Under the washing drone hangs a tilting spray head. Design the cover for its pump, valves and electronics; 200 a year.

Datum: top of the head's plate, X forward, Y left, Z up, mm. The plate is 2 thick. Its edge lies 2.6 inside an outline with corners (102, ±40), (62, ±61), (−48, ±61), (−96, ±47), rounded to a radius of 12, and carries a soft bead. The contents reach x = −81 to 80 and y = −53 to 40, and draw in below z = −76 at the rear and −88 in front, to a foot at x = −27 to 37. Its underside, at z = −109, has M3 threads at (−19, 4) and (29, 4).

A 21 mm lance leaves forward at z = −15, and a 9 mm hose at z = −40. Round them a foam block, 32 × 50 and 8 thick, reaches from z = −2 to −52. It stands on a face at x = 94 that is 33 wide down to z = −15, narrows to 12 by z = −25 and ends at −34. The supply hose drops at x = 5; the cover is threaded over its 17 mm hexagon end. A 12 mm button sits at the rear, z = −54. Landed, the ground is at z = −140. In flight the head tilts from 40° nose down to 20° nose up. Spray comes from ahead and above.

The cover has to come off downward past a fixed lance, so it is a tub with a notch open to its rim. It is moulded in PC-ABS with a 1.8 mm wall, which thins to about 1.5 at the front of the bowl, in a straight pull. Only the button's 12.2 mm hole lies across the pull, and it is drilled in a jig.

The rim follows the given outline and stands 1 mm above the plate's top, with 0.8 mm left for the bead. The notch narrows from 24 mm at the rim to about 11 mm at the hose. Round it the front wall presses the foam. Straight on its face, the foam is pressed from 8 to between 5 and 6 mm, but only down to about z = −20, where the face becomes narrower than the notch. The 32 mm of foam below that can give way to the spray, and the notch is not sealed round the hose. The foam's designer is therefore asked for a 2 mm aluminium plate behind it, 32 × 50, and for foam 5 thick. The plate has a 22 mm hole for the lance and a 10 mm slot from there down to z = −45 for the hose, so it backs the foam right up to the notch's edges. From the plate's front, at x = 96, to the cover's wall are 4.1 mm at the foam's top and 2.9 mm at its foot, so the foam is pressed all along the notch. The cover itself stays the same, but its notch is sealed only with that plate in place.

The sides have slight draft down to z = −81.5, then round into a bowl that ends at −115, 25 mm off the ground. Two wells in the floor bear on the foot at −109 and sink the screw heads out of harm. The 27 mm hole passes the hose's hexagon, 19.6 mm over its corners, and lets water drain while the head is level. At 40° nose down the front of the bowl lies lower, and with that hole alone would hold water about 45 mm deep, up to the pump; at 20° nose up the rear would hold 17 mm. So the floor has two 8 mm drain holes, at (84, 0) and (−48, 0), which leave less than 2 mm at either end; both lie in the pull.

The model, in CadQuery:

```python
"""Head shell."""

from math import cos, radians, sin, tan
import cadquery as cq

FORE = (1, 0, 0)
UP = (0, 0, 1)
DOWN = (0, 0, -1)
WALL = 1.8  # moulded covers
CLEAR = {2: 2.4, 2.2: 2.6, 2.5: 2.9, 2.9: 3.3, 3: 3.4, 4: 4.5}
SHEET = 2
PIVOT_X = 5
HEAD_PLAN, HEAD_R, HEAD_RIM, HEAD_KNEE, HEAD_FLOOR = ((102, 40), (62, 61), (-48, 61), (-96, 47)), 12, 1, -76, -115
HEAD_TUCK, HEAD_DRAFT = (12, 22, 48), 2  # the bowl draws in at front, sides and rear
HEAD_DRAINS, HEAD_DRAIN_D = ((84, 0), (-48, 0)), 8  # at the floor's ends, which lie lowest when the head tilts
BUTTON_Z, BUTTON_D, SHELL_SCREWS = -54, 12, ((-19, 4), (29, 4))
CARRIER_FOOT = -107
LANCE_Z = -15
WATER_Z = -40


def posts(points, z, d, length, draft=1.0):
    """Drafted bosses: d across at their free ends at z, growing downwards along their length."""
    post = cq.Solid.makeCone(d / 2, d / 2 + length * tan(radians(draft)), length, cq.Vector(0, 0, 0), cq.Vector(*DOWN))
    return cq.Workplane("XY", origin=(0, 0, z)).pushPoints(points).eachpoint(lambda loc: post.moved(loc))


def wells(body, points, z, depth, screw):
    """Sinks screw wells into the cover. Their floors bear at z, and they open downwards."""
    screws = cq.Workplane("XY", origin=(0, 0, z)).pushPoints(points).circle(CLEAR[screw] / 2).extrude(-(WALL + 1))
    return (
        body.union(posts(points, z, 9.6, depth - 1))
        .cut(posts(points, z - WALL, 6.6, depth))
        .cut(screws)
    )


def shifted(points, by):
    """A closed polyline moved sideways to its left, with mitred corners."""
    normal = lambda a, b: cq.Vector(a[1] - b[1], b[0] - a[0]).normalized()
    ends = [normal(a, b) for a, b in zip(points, [*points[1:], points[0]])]
    pairs = zip([ends[-1], *ends], ends)
    return [(cq.Vector(*p) + (a + b) * (by / (1 + a.dot(b)))).toTuple()[:2] for p, (a, b) in zip(points, pairs)]


def rounded(points, radius, z=0):
    wire = cq.Wire.makePolygon([cq.Vector(x, y, z) for x, y in points], close=True)
    return wire.fillet2D(radius, wire.Vertices())


def whole(half):
    return [*half, *((x, -y) for x, y in half[::-1])]


def plan(half, radius, inset=0, z=0):
    return rounded(shifted(whole(half), inset), max(radius - inset, 2), z)


def head_body(wall=0):
    """A faceted upper part on a rounded bowl."""
    def ring(angle):
        front, side, rear = ((tuck - wall) * (1 - cos(radians(angle))) for tuck in HEAD_TUCK)
        (x0, y0), (x1, y1), (x2, y2), (x3, y3) = HEAD_PLAN
        half = ((x0 - front, y0 - side * 0.7), (x1 - front, y1 - side), (x2 + rear * 0.6, y2 - side), (x3 + rear, y3 - side * 0.8))
        return plan(half, HEAD_R + HEAD_DRAFT, wall + HEAD_DRAFT, HEAD_KNEE + (HEAD_FLOOR - HEAD_KNEE + wall) * sin(radians(angle)) / sin(radians(80)))

    rim = plan(HEAD_PLAN, HEAD_R, wall, HEAD_RIM)
    upper = cq.Solid.makeLoft([ring(8), rim], True)
    bowl = cq.Solid.makeLoft([ring(angle) for angle in (80, 62, 44, 26, 8)])
    return cq.Workplane(obj=upper).union(cq.Workplane(obj=bowl))


def lance_notch():
    """Open to the rim, for the lance and the hose under it."""
    half = [(HEAD_RIM + 8, 12), (LANCE_Z - 9, 11), (LANCE_Z - 16, 6), (WATER_Z - 6.5, 5.4)]
    outline = cq.Sketch().polygon([*whole(half), half[0]]).vertices().fillet(4)
    return cq.Workplane(cq.Plane((HEAD_PLAN[0][0] - 6, 0, 0), UP, FORE)).placeSketch(outline).extrude(10)


seat_z = CARRIER_FOOT - SHEET
below = cq.Workplane("XY", origin=(0, 0, HEAD_FLOOR - 1))

shell = (
    head_body()
    .cut(head_body(WALL))
    .cut(lance_notch())
    .cut(below.center(PIVOT_X, 0).circle(27 / 2).extrude(4))
    .cut(below.pushPoints(HEAD_DRAINS).circle(HEAD_DRAIN_D / 2).extrude(4))
)
shell = wells(shell, SHELL_SCREWS, seat_z, seat_z - HEAD_FLOOR, 3)

button = cq.Workplane("YZ", origin=(HEAD_PLAN[-1][0], 0, BUTTON_Z)).circle((BUTTON_D + 0.2) / 2).extrude(5)
result = shell.cut(button)
```
